One slow shaft runs through the middle of a toy dart launcher. It joins a gear and a small switch cam at the rear to a release cam at the front. Distances are from the shaft's rear end.

- Switch cam: on the first 2.9 mm.
- Gear: hub pressed on from 2.9 to 9.7 mm.
- Plain bearing: 2.15 mm bore, from 21.2 to 23 mm. The hubs of gear and release cam run in two more.
- Release cam: from 58.2 to 64 mm. The muzzle's barrels start at 64.2 mm, 4.85 mm off the axis; the middle between them is open.
- The two cams must keep their angle to each other within a few degrees, without adjustment on the line. All three parts are pushed on by hand press.
- Torque at the release cam: 23 N mm in use.
- 60,000 a year, greased, indoors.

Timing is the point of this shaft, so each end has a flat for its cam, and both flats lie on the same side, 0.6 mm from the axis. The cams can then go on at only one angle. The flats are 2.9 and 5.85 mm long, and where they end the round shaft stops the cam.

A 2 mm shaft suits the 2.15 mm bearing. Between gear and release cam it twists by 23 × 48.5 / (79,000 × 1.57) = 0.009 rad, or 0.5 degrees, well within the timing allowed.

It is 64 mm long and ends flush with the release cam, 0.2 mm behind the muzzle's barrels. Soft C10C wire can be cropped, pointed and flattened in the heading shop's tools, so nothing has to be turned or milled. The ends have small chamfers that lead into gear and cams, and nickel plating protects it.

CAD program (OpenSCAD, mm):

```openscad
// Cam shaft.

$fn = 96;

PLATE = 1.8;  // the gear case's wall, which holds the plain bearing
SHAFT = 2;
LEVEL = 2.8;
HUB_L = 6.8;
GEAR_CASE_Z = 44;
LATCH_Z = 82;
LATCH_THICK = 3;
CAM_SHAFT_L = 64;
CAM_HUB = 3;
SHAFT_FLAT = 0.6;  // from the shaft's axis to its flats
INDEX_THICK = 3;  // thickness of the switch cam, here called index cam
BRIM_Z = LATCH_Z + LATCH_THICK + 0.2;
eps = 0.01;

module block(xs, ys, zs)
    translate([min(xs), min(ys), min(zs)])
        cube([abs(xs[1] - xs[0]), abs(ys[1] - ys[0]), abs(zs[1] - zs[0])]);

module plain_pin(d, length, c = 0.25)
    rotate_extrude()
        polygon([
            [0, 0], [d / 2 - c, 0], [d / 2, c],
            [d / 2, length - c], [d / 2 - c, length], [0, length]
        ]);

// Front face of the k-th wheel of the gear train, along the launcher; the shaft's gear is number 4, and its hub points back.
function gear_level(k) = GEAR_CASE_Z - PLATE - 0.3 - k * LEVEL;

// Where cam shaft, index cam and release cam stand along the launcher.
shaft = BRIM_Z - 0.2 - CAM_SHAFT_L;
index = gear_level(4) - HUB_L - INDEX_THICK;
release = LATCH_Z + 0.15;

// From and to along the cam shaft; each cam is pressed on to the end of its flat.
cam_flats = [
    [-eps, index + INDEX_THICK - shaft],
    [release - CAM_HUB - shaft, CAM_SHAFT_L + eps]
];

difference() {
    plain_pin(SHAFT, CAM_SHAFT_L);
    for (zs = cam_flats)
        block([-SHAFT, -SHAFT_FLAT], [-SHAFT, SHAFT], zs);
}
```
